- This is the near end wall of a tabletop ball game: its widest foot, and the guide for two hand-worked rods.
- Datum: table top, centre line, inner face.
- A board end, 68 × 18 mm, stands on the table and butts against the inner face. It has 27 mm deep pilots 23 mm either side of centre, 9 mm up, for 3.5 × 35 mm countersunk screws with 7 mm heads.
- Two plated 4.5 mm rods pass through, hinged 439 mm behind the inner face and 11.5 mm either side of centre. They rise 2° toward the player, and their undersides must be carried 53.25 mm above the table.
- The rods slide sideways, close to 9 mm between axes, and stop outward with each axis 59.25 mm off centre.
- Their far ends, 8.8 mm wide, are fed in from outside.
- Load from a rod: 57 N in any direction across it.
- A child may press 15 N on a rod's end, 66 mm off centre, without tipping the game sideways.
- Room: 200 mm wide, 100 mm high.
- Indoors; 20,000 a year.

A single slot, 128 × 9.5 mm, does all the guiding. Its floor carries the rods, its round ends stop them at 59.25 mm off centre, and its height passes the 8.8 mm rod ends whichever way they are turned. A divider between the closed rods could be only 4.5 mm wide, so there is none.

The wall is routed from 12 mm beech with the grain along the slot, then stained and lacquered. At 180 mm wide, its foot reaches well past the pressed rod end at 66 mm and leaves 26 mm of wood beyond each end of the slot. At 80 mm high, a 17.25 mm strip stands above the slot. A 57 N lift in mid-span stresses it to 57 × 128 / 4 / 595 = 3.1 MPa, very little for beech.

Because the rods rise toward the player, they bear on the slot's inner edge, which I round to R1 for sliding. The outline is eased to R1 too. The screw holes are 3.8 mm, with seats that sink the heads 1.5 mm.

The model, in OpenSCAD:

```openscad
// Front wall.

$fn = 96;

WALL_T = 12;
BOARD_T = 18;
FRONT_W = 180;
FRONT_H = 80;
EDGE_R = 1;
CORNER_R = 1.5;
SLOT_H = 9.5;
LONG_SLOT_L = 128;
LONG_SLOT_Z = 58;
SEAT_D = 8;
SEAT_DEPTH = 1;  // each head is sunk in a short bore above its cone
CLEAR_D = 3.8;
FRAME_X = 23;
FRAME_Z = BOARD_T / 2;
SIDES = [-1, 1];
eps = 0.01;

// A clearance hole down from z = 0, with the sunk seat of the head.
module screw_seat(depth) {
    r = CLEAR_D / 2;
    rim = SEAT_D / 2;
    rotate_extrude()
        polygon([
            [0, eps], [0, -depth - eps], [r, -depth - eps],
            [r, r - rim - SEAT_DEPTH], [rim, -SEAT_DEPTH], [rim, eps]
        ]);
}

// A corner of the plate, standing on z = 0, with both rims rounded.
module corner_post() {
    rotate_extrude()
        intersection() {
            translate([0, EDGE_R])
                offset(r = EDGE_R)
                    square([CORNER_R - EDGE_R, WALL_T - 2 * EDGE_R]);
            square([CORNER_R, WALL_T]);
        }
}

module plate(width, height) {
    translate([0, 0, -WALL_T])
        hull()
            for (x = [-width / 2 + CORNER_R, width / 2 - CORNER_R],
                 y = [CORNER_R, height - CORNER_R])
                translate([x, y, 0])
                    corner_post();
}

// Half the cross-section of the slot, flared at the inner face.
module slot_profile() {
    r = SLOT_H / 2;
    polygon(concat(
        [[0, eps], [r, eps]],
        [for (i = [0 : 24])
            let (a = i * 90 / 24)
            [r + EDGE_R * (1 - cos(a)), -WALL_T + EDGE_R * (1 - sin(a))]],
        [[r + EDGE_R, -WALL_T - eps], [0, -WALL_T - eps]]
    ));
}

module slot(length) {
    span = length - SLOT_H;
    for (side = SIDES)
        translate([side * span / 2, 0, 0])
            rotate_extrude()
                slot_profile();
    rotate([90, 0, 90])
        linear_extrude(height = span, center = true)
            union() {
                slot_profile();
                mirror([1, 0]) slot_profile();
            }
}

// An end wall, lying with its outer face up on z = 0 and its foot at y = 0.
module wall(width, height, slot_length, slot_z) {
    difference() {
        plate(width, height);
        translate([0, slot_z, 0])
            slot(slot_length);  // the rising rods slide on its rounded inner edge
        for (side = SIDES)
            translate([side * FRAME_X, FRAME_Z, 0])
                screw_seat(WALL_T);
    }
}

wall(FRONT_W, FRONT_H, LONG_SLOT_L, LONG_SLOT_Z);
```
